- Closes one end of a 70 x 40 air-drive body and brings in both air supplies. Positions are from the body's centre line and its foot.
- Body: 21 mm bores at ±16, height 18.5; 3 mm galleries at ±20.5, height 4.4; M5 threads at ±12, height 34.5, and ±26.5, height 5.8.
- Each supply enters by a G1/8 fitting and must reach the bore and the gallery on its side. An M5 side outlet per supply, normally plugged, is wanted too.
- Two M10 x 1 stop screws at ±14.5, height 18.5, with sealing washers 18 across. One at a time carries up to 520 N.
- A 2 mm rubber gasket, shared with the opposite cap, has rings of 13.8 radius round the bores, 6 mm bands over both caps' air ways and a band across the middle. The opposite cap's air ways run from each gallery to the other bore and cross on the centre line, at height 9.
- 4 mm switches slide in along both sides, at heights 11.7 and 26.
- 0.75 MPa; 300 a year.

Nearly everything here is a pocket or hole square to two faces, so the cap is milled from 6061 flat bar, 11 thick, and painted.

- The gasket lies in a recess 1.6 deep, which squeezes it by a fifth while the cap itself seats on the body. The recess is 0.6 larger all round, because rubber has to spread.
- Air grooves 2 wide go 2.2 deeper. One joins each port to its bore, another joins that bore to its gallery, so no long drilling is needed.
- The ports are drilled short, then milled flat-bottomed to 8.4 deep: a drill's point would go 2.6 further, through the floor of the gasket recess. They break into the grooves by 1.2 and leave 1.0 of metal above the gasket recess.
- A 1.5 mm hole links each M5 side outlet to the foot of its port.
- Blind grooves in the middle give the shared gasket's cross band room to spread.
- Side notches, 4 deep, let the switches slide past the cap.
- The stop screws get 9.4 mm of thread, ample for 520 N.

The part in CadQuery (millimetres):

```python
"""Port cap: x runs across from the body's centre line, y up from its foot, z outward from its end face."""

import math
import cadquery as cq

PITCH = {2.5: 0.45, 3: 0.5, 4: 0.7, 5: 0.8, 6: 1, 10: 1.5}
CLEAR = {2.5: 2.7, 4: 4.5, 5: 5.5, 6: 6.6}
CBORE = {4: 8, 5: 9, 6: 11}
EDGE = 0.3
BODY_W = 70
BODY_H = 40
BORE_Y = 16
BORE_Z = 18.5
GALLERY_Y = 20.5
GALLERY_Z = 4.4
SWITCH_D = 4.4
SWITCH_Z = (11.7, 26)
CAP_T = 11
CAP_M = 5
CAP_SINK = 5
CAP_TOP, CAP_LOW = (12, 34.5), (26.5, 5.8)
CAP_SCREWS = [(side * x, y) for x, y in (CAP_TOP, CAP_LOW) for side in (-1, 1)]
NOTCH_DEPTH, CAP_EDGE = 4, 0.6
GASKET_SEAT = 1.6
GASKET_PLAY = 0.6
GASKET_RING, GASKET_BAND = 13.8, 6  # radius round each bore, width over each air way
PORT_X = 24.5
PORT_Y = 33
PORT_D = 9.73
PORT_CORE = 8.8
PORT_THREAD = 7
PORT_DRILL = 8.4
PORT_WAY, GALLERY_WAY = ((PORT_X, PORT_Y), (20, 25)), ((GALLERY_Y, 11), (GALLERY_Y, GALLERY_Z))
AIR_W, AIR_DEPTH = 2, 2.2  # air grooves
CROSS_Y, CROSS_ANGLE, CROSS_REACH = 9, 32, 10.5  # height, slope and reach past the middle of the gasket's two crossed bands, which cover air ways of the opposite cap
RELIEF_X, RELIEF_REACH = 14.5, 3.5  # in the port cap a blind cross of grooves gives the gasket room there
PLUG_M, PLUG_Y, PLUG_Z, PLUG_THREAD, PLUG_DRILL = 5, 35, 5.5, 3.7, 4.9
CROSS_HOLE, CROSS_HOLE_Z = 1.5, 4.2  # from the plug's hole to the foot of the port, below a fitting's thread
STOP_M = 10
STOP_Y = 14.5


def polar(r, angle):
    return r * math.cos(math.radians(angle)), r * math.sin(math.radians(angle))


def air_way(points, depth, width=AIR_W):
    """A band through the points."""
    way = cq.Workplane("XY")
    for a, b in zip(points, points[1:]):
        dx, dy = b[0] - a[0], b[1] - a[1]
        way = (
            way.moveTo((a[0] + b[0]) / 2, (a[1] + b[1]) / 2)
            .slot2D(math.hypot(dx, dy) + width, width, math.degrees(math.atan2(dy, dx)))
            .extrude(depth)
        )
    return way


def mirrored(points, side):
    return [(side * x, y) for x, y in points]


def crossing(along):
    """A point on the sloping centre line of a crossed band, so far past the middle."""
    x, y = polar(along, CROSS_ANGLE)
    return -x, CROSS_Y + y


GALLERY, BEND = (GALLERY_Y, GALLERY_Z), crossing((GALLERY_Z - CROSS_Y) / math.sin(math.radians(CROSS_ANGLE)))
CROSS_WAY, RELIEF_WAY = (GALLERY, BEND, crossing(CROSS_REACH)), ((RELIEF_X, GALLERY_Z), BEND, crossing(RELIEF_REACH))
PORT_CAP_WAYS = [mirrored(way, side) for way in (PORT_WAY, GALLERY_WAY, RELIEF_WAY) for side in (-1, 1)]


def gasket(depth, grow=0):
    """A narrow ring round each bore and a band over each air way; the cap seats on the body all round it."""
    outline = (
        cq.Workplane("XY")
        .pushPoints([(-BORE_Y, BORE_Z), (BORE_Y, BORE_Z)])
        .circle(GASKET_RING + grow)
        .extrude(depth)
        .moveTo(0, CROSS_Y)
        .rect(2 * BORE_Y, GASKET_BAND)
        .extrude(depth)
    )
    for way in (PORT_WAY, GALLERY_WAY, CROSS_WAY):
        for side in (-1, 1):
            outline = outline.union(air_way(mirrored(way, side), depth, GASKET_BAND + 2 * grow))
    return outline


def cap_blank(ways):
    """What both caps share: outline, gasket recess, air grooves and screw holes."""
    cap = (
        cq.Workplane("XY")
        .box(BODY_W, BODY_H, CAP_T, centered=(True, False, False))
        .faces(">Z")
        .edges()
        .chamfer(CAP_EDGE)
    )
    notches = (
        cq.Workplane("XY")
        .pushPoints([(side * BODY_W / 2, z) for z in SWITCH_Z for side in (-1, 1)])
        .slot2D(2 * NOTCH_DEPTH, SWITCH_D)
        .extrude(CAP_T)
    )
    cap = cap.cut(notches).cut(gasket(GASKET_SEAT, GASKET_PLAY))
    for way in ways:
        cap = cap.cut(air_way(way, GASKET_SEAT + AIR_DEPTH))
    return (
        cap.faces(">Z")
        .workplane(origin=(0, 0, CAP_T))
        .pushPoints(CAP_SCREWS)
        .cboreHole(CLEAR[CAP_M], CBORE[CAP_M], CAP_SINK)
    )


def side_hole(side, z, d, depth):
    """A hole inward from one side of the cap, at the plug's height."""
    return cq.Workplane("YZ", origin=(side * BODY_W / 2, PLUG_Y, z)).circle(d / 2).extrude(-side * depth)


CROSS_HOLE_DEPTH = BODY_W / 2 - PORT_X
PORTS = [(-PORT_X, PORT_Y), (PORT_X, PORT_Y)]

cap = (
    cap_blank(PORT_CAP_WAYS)
    .faces(">Z")
    .workplane(origin=(0, 0, CAP_T))
    .pushPoints(PORTS)
    .cskHole(PORT_D, PORT_D + 2 * EDGE, 90, PORT_THREAD)
    .pushPoints(PORTS)
    .hole(PORT_CORE, PORT_DRILL)
    .pushPoints([(-STOP_Y, BORE_Z), (STOP_Y, BORE_Z)])
    .hole(STOP_M)
)
for side in (-1, 1):
    cap = (
        cap.cut(side_hole(side, PLUG_Z, PLUG_M - PITCH[PLUG_M], PLUG_DRILL))
        .cut(side_hole(side, PLUG_Z, PLUG_M, PLUG_THREAD))
        .cut(side_hole(side, CROSS_HOLE_Z, CROSS_HOLE, CROSS_HOLE_DEPTH))
    )

result = cap
```
